- Folding arm that carries a ball trough and one corner of a catching net beside a table's end. Two per machine, 6,000 a year.
- Datum: pivot axis at mid-width, x outward, y to the rear.
- Pivots: M5 between plate faces at y ±128; friction washers fill 5 mm at each face.
- Stirrup: fits between the legs, outer faces y ±113, M4 at x 56.
- Trough rods: M4 at x 614, both legs.
- Net corner fitting: M4 at x 630, rear leg only; it sits over the corner.
- The two pivots are 222 apart, and the open pair must span at least 1,525.
- When open, each leg rests on a ledge 35 from its pivot.
- Load: 30 N down on the outer end, plus 2.6 N m per leg from the weight.

The washers and the stirrup leave exactly 10 mm for each leg, so the wall and the steel are what I can choose. If one leg took the whole bump, it would see 30 x 626 + 2,600 = 21.4 N m at the ledge. With a 1.5 mm wall that is about 290 MPa, and S355 holds. A 1 mm wall would reach some 370 MPa and stay bent.

One tube is bent into a U with 20 mm corners, so there is no weld and the cross bar ties the legs. It reaches x 661; the open pair then measures 1,553 mm over the tubes.

All the holes run across the legs, along the neutral axis for this load, and cost little strength. Only the net fitting's hole is one-sided. Turned over, the same frame serves the opposite wing. It is powder-coated after drilling.

CAD program (CadQuery, mm):

```python
"""Wing frame."""

import cadquery as cq

M5_CLEAR = 5.2
WING_L, WING_Y, WING_D, WING_WALL, WING_R, WING_TAIL = 661, 118, 10, 1.5, 20, 8
STIRRUP_X = 56
ROD_END = 614
KNUCKLE_BOLT = 630

WING_HOLES = [(0, M5_CLEAR), (STIRRUP_X, 4.2), (ROD_END, 4.2)]

path = (
    cq.Workplane("XY")
    .moveTo(-WING_TAIL, -WING_Y)
    .lineTo(WING_L - WING_R, -WING_Y)
    .tangentArcPoint((WING_L, -WING_Y + WING_R), relative=False)
    .lineTo(WING_L, WING_Y - WING_R)
    .tangentArcPoint((WING_L - WING_R, WING_Y), relative=False)
    .lineTo(-WING_TAIL, WING_Y)
)

part = (
    cq.Workplane("YZ", origin=(-WING_TAIL, -WING_Y, 0))
    .circle(WING_D / 2)
    .circle(WING_D / 2 - WING_WALL)
    .sweep(path)
)

for x, d, y in [(x, d, y) for x, d in WING_HOLES for y in (-WING_Y, WING_Y)] + [(KNUCKLE_BOLT, 4.2, WING_Y)]:
    part = part.cut(cq.Workplane("XZ", origin=(x, y, 0)).circle(d / 2).extrude(WING_D, both=True))

result = part
```
